This is the lowest deck of a small quadcopter frame, and its spacer posts and motor arms are screwed to it from below. Positions are from the middle of its board stack, y forward. Spacer posts take M3 x 6 screws, in threads 5 mm deep, at (±11, −62.5), (±13.75, −22) and (±12.7, 54.5). M3 screws pass at (±10, ±10) and M2.5 screws at (±16.4, ±13.2); these clamp four motor arms, each lifting 5 N at (±64.7, ±47). Two upright plates 1.5 mm thick stand at x ±10.75, with tabs 2.3 mm deep: 4 mm long at y 45.5 and 3.8 mm long at y 34. A video transmitter centred at y −42.5 has M2 holes at 20 or 25.5 mm square pitch. The deck must be light, stay within 150 mm of length and bear wet grass. 300 are needed a year.

The deck ties many hole patterns together in one plane, so it is a flat sheet: T700 carbon laminate, routed. At 2.5 mm it hides the 2.3 mm tabs and leaves 6 − 2.5 = 3.5 mm of each M3 x 6 screw in its post.

The outline is 133 mm long. It swells into four lobes where the M2.5 screws need material. Windows between the hole patterns take out weight.

Four diagonal slots, 2.2 mm wide, serve both transmitter patterns and everything between. The tab slots are 4.2 x 1.75 mm, a slip fit. A router leaves round corners that would hold a tab off, so the cutter runs out sideways at each slot's ends.

Holes are 3.2 and 2.7 mm for M3 and M2.5. Outline and windows are chamfered 0.5 mm on both faces, which takes off the sharp edges.

The model, in CadQuery:

```python
"""Bottom plate."""

from math import cos, radians, sin, tan
import cadquery as cq

DECK_T = 2.5
CAMERA_T = 1.5
DECK_CHAMFER = 0.5
M2_CLEAR, M25_CLEAR, M3_CLEAR = 2.2, 2.7, 3.2  # ISO 273, fine
ARM_ANGLE = 35.0
ARM_OFFSET = 1.7  # an arm's axis crosses the frame's centre line this far before or behind the frame's middle
CLAMP_SCREW_AT = 20.0
REAR_POST = (11.0, -62.5)
MIDDLE_POST = (13.75, -22.0)
FRONT_POST = (12.7, 54.5)
STACK_PITCH = 20.0  # standard 20 x 20 M3 flight stack; a battery strap up to 13 wide passes between its nuts
REAR_BAY_Y = -42.5  # a transmitter 33.5 square lies midway between the standoffs
REAR_BAY_PITCHES = (20.0, 25.5)  # standard M2 patterns of video transmitters
CAMERA_WIDTH = 20.0  # micro camera, 19 to 20 wide, with M2 side screws
CAMERA_X = (CAMERA_WIDTH + CAMERA_T) / 2
TAB_L = 4.0
TAB_SLOT_L, TAB_SLOT_W = TAB_L + 0.2, CAMERA_T + 0.25  # a slip fit, also when varnished and with a thick sheet
TAB_SLOT_RELIEF = 1.1  # the cutter runs out sideways at both ends, and leaves them square
FRONT_TAB_Y, REAR_TAB_Y = 45.5, 34.0
BOTTOM_TAIL = [(0, -73.2, 4), (14.7, -65.8, 3), (14.7, -59.8, 4), (17.1, -55.6, 2.5), (15.5, -48.5, 25), (15.7, -35, 60), (17, -24, 20)]
BOTTOM_LOBES = [(21, -12.6, 3.6), (9.5, 0, 9), (20, 12.4, 3.2)]
BOTTOM_NOSE = [(16, 25, 20), (16, 57.5, 3), (7, 60.5, 4), (0, 58, 3)]
BOTTOM_TAIL_HEX = [(0, -67, 2.5), (6.2, -61.6, 2.5), (6.4, -53, 2), (0, -50, 2)]
BOTTOM_REAR_HEX = [(6.2, -48.3, 2), (9.4, -46, 2), (9.4, -38.3, 2), (6.2, -35.4, 2), (2.8, -38.7, 2), (2.8, -46.6, 2)]
BOTTOM_REAR_KITE = [(0, -35.7, 2), (7.2, -28.8, 2), (0, -6.5, 2)]
BOTTOM_FRONT_KITE = [(0, 7.5, 2), (6.5, 24.5, 2), (0, 31, 2)]
BOTTOM_FRONT_HEX = [(5.6, 31, 2), (7.8, 33, 2), (7.8, 40.5, 2), (5, 43, 2), (2, 40.5, 2), (2, 34.5, 2)]
BOTTOM_NOSE_HEX = [(0, 44, 2), (6, 48, 2), (6, 53, 2), (0, 55, 2)]
SIDES = (1, -1)
QUARTERS = [(1, 1), (-1, 1), (-1, -1), (1, -1)]


def flipped(corners, sx=1, sy=1):
    return [(sx * x, sy * y, r) for x, y, r in corners]


def whole(half, sx=-1, sy=1):
    """A half outline and its mirror image; corners on the mirror line count once."""
    return half + [c for c in flipped(half, sx, sy)[::-1] if c not in half]


def pair(corners):
    return [corners, flipped(corners, sx=-1)]


def both_sides(*spots):
    return [(side * x, y) for x, y in spots for side in SIDES]


def on_arms(distance):
    """The four points that lie this far along the arms."""
    x, y = distance * cos(radians(ARM_ANGLE)), ARM_OFFSET + distance * sin(radians(ARM_ANGLE))
    return [(sx * x, sy * y) for sx, sy in QUARTERS]


def rounded(corners):
    """The closed outline through a list of corners, each rounded to its radius."""
    outline = cq.Workplane("XY")
    for i, (x, y, r) in enumerate(corners):
        corner = cq.Vector(x, y)
        before = (cq.Vector(*corners[i - 1][:2]) - corner).normalized()
        after = (cq.Vector(*corners[(i + 1) % len(corners)][:2]) - corner).normalized()
        half_angle = before.getAngle(after) / 2
        start = corner + before * (r / tan(half_angle))
        middle = corner + (before + after).normalized() * (r / sin(half_angle) - r)
        end = corner + after * (r / tan(half_angle))
        outline = outline.lineTo(start.x, start.y) if i else outline.moveTo(start.x, start.y)
        outline = outline.threePointArc((middle.x, middle.y), (end.x, end.y))
    return outline.close()


POSTS = both_sides(REAR_POST, MIDDLE_POST)
FRONT_POSTS = both_sides(FRONT_POST)
CLAMP_SCREWS = on_arms(CLAMP_SCREW_AT)
STACK_POSTS = [(sx * STACK_PITCH / 2, sy * STACK_PITCH / 2) for sx, sy in QUARTERS]
FRONT_TABS = both_sides((CAMERA_X, FRONT_TAB_Y))
REAR_TABS = both_sides((CAMERA_X, REAR_TAB_Y))

windows = [whole(w) for w in (BOTTOM_TAIL_HEX, BOTTOM_REAR_KITE, BOTTOM_FRONT_KITE, BOTTOM_NOSE_HEX)]
windows += pair(BOTTOM_REAR_HEX) + pair(BOTTOM_FRONT_HEX)

plate = rounded(whole(BOTTOM_TAIL + BOTTOM_LOBES + BOTTOM_NOSE)).extrude(DECK_T)
for window in windows:
    plate = plate.cut(rounded(window).extrude(DECK_T))
plate = plate.faces("|Z").edges().chamfer(DECK_CHAMFER)

near, far = (pitch / 2 / cos(radians(45)) for pitch in REAR_BAY_PITCHES)
rear_bay_slots = (
    cq.Workplane("XY", origin=(0, REAR_BAY_Y, 0))
    .polarArray((near + far) / 2, 45, 360, 4)
    .slot2D(far - near + M2_CLEAR, M2_CLEAR)
    .extrude(DECK_T)
)
plate = plate.cut(rear_bay_slots)

tabs = FRONT_TABS + REAR_TABS
relief_y = (TAB_SLOT_L - TAB_SLOT_RELIEF) / 2
tab_slots = cq.Workplane("XY").pushPoints(tabs).rect(TAB_SLOT_W, TAB_SLOT_L).extrude(DECK_T)
tab_reliefs = (
    cq.Workplane("XY")
    .pushPoints([(x, y + side * relief_y) for x, y in tabs for side in SIDES])
    .slot2D(TAB_SLOT_W + TAB_SLOT_RELIEF, TAB_SLOT_RELIEF)
    .extrude(DECK_T)
)
plate = plate.cut(tab_slots).cut(tab_reliefs)

post_holes = (
    cq.Workplane("XY")
    .pushPoints(POSTS + FRONT_POSTS + STACK_POSTS)
    .circle(M3_CLEAR / 2)
    .extrude(DECK_T)
)
clamp_holes = cq.Workplane("XY").pushPoints(CLAMP_SCREWS).circle(M25_CLEAR / 2).extrude(DECK_T)
plate = plate.cut(post_holes).cut(clamp_holes)

result = plate
```
